Four sensor amplifiers, each 10 mm wide and 20 g, clip side by side on a short vertical mounting rail on a robot's tool and would slide off it as the robot accelerates at 10 m/s²; something has to hold the row at both ends. From the middle of the row, the rail is 42 mm long, its trough is 25 mm wide inside, two M4 screws 12.5 mm above and below hold it down, the amplifiers' undersides pass 6.5 mm above the trough's floor, and a relay block begins 22 mm up. Forty sets a year are built, for dry indoor use.

The relay block leaves only 2 mm beyond the row of amplifiers, too little for a clamp at the rail's end. A 1 mm strip with both ends bent up fits: it lies in the trough under the rail's own two screws and needs no fastening of its own.

Between its ends it measures 41.2 mm, which gives the 40 mm row 1.2 mm of play in all. Outside it is 43.2 mm long and clears the relay block by 0.4 mm. The ends rise 10 mm from the trough's floor, so they overlap the amplifiers by 3.5 mm. The strip is 20 mm wide, inside the 25 mm trough.

Laser-cut 5052-H32 takes the 1 mm inside bend without cracking and needs no die of its own. The load is small: four amplifiers press on the lower end with 0.08 kg × 20 m/s² = 1.6 N, about 5 MPa at the bend.

The model, in FreeCAD:

```python
"""Rail stop. A strip that lies in the rail under its two screws; its ends are turned up and hold the amplifiers between them."""

import FreeCAD as App
import Part
from FreeCAD import Vector

M4_CLEAR = 4.5
RAIL_Y = 450.5
RAIL_FIX = 25
AMP_W = 10
AMP_PITCH = 10.2
AMPS = [RAIL_Y + AMP_PITCH * k for k in (1.5, 0.5, -0.5, -1.5)]
STOP_W, STOP_H, STOP_T, STOP_R, STOP_CORNER, STOP_PLAY = 20, 10, 1, 1, 2, 0.3  # end stops of the amplifiers
STOP_SPAN = AMPS[0] - AMPS[-1] + AMP_W + 2 * STOP_PLAY


def block(span, z, radius):
    """Box across the rail from height z, its two lower edges along X rounded."""
    box = Part.makeBox(STOP_W, span, STOP_H, Vector(-STOP_W / 2, -span / 2, z))
    edges = [e for e in box.Edges if abs(e.CenterOfMass.x) < 0.01 and abs(e.CenterOfMass.z - z) < 0.01]
    return box.makeFillet(radius, edges)


stop = block(STOP_SPAN + 2 * STOP_T, 0, STOP_R + STOP_T).cut(block(STOP_SPAN, STOP_T, STOP_R))
corners = [
    e for e in stop.Edges
    if abs(e.CenterOfMass.z - STOP_H) < 0.01 and abs(abs(e.CenterOfMass.x) - STOP_W / 2) < 0.01
]
stop = stop.makeFillet(STOP_CORNER, corners)
for y in (-RAIL_FIX / 2, RAIL_FIX / 2):
    stop = stop.cut(Part.makeCylinder(M4_CLEAR / 2, STOP_T + 2, Vector(0, y, -1)))

result = stop
Part.show(result)
```
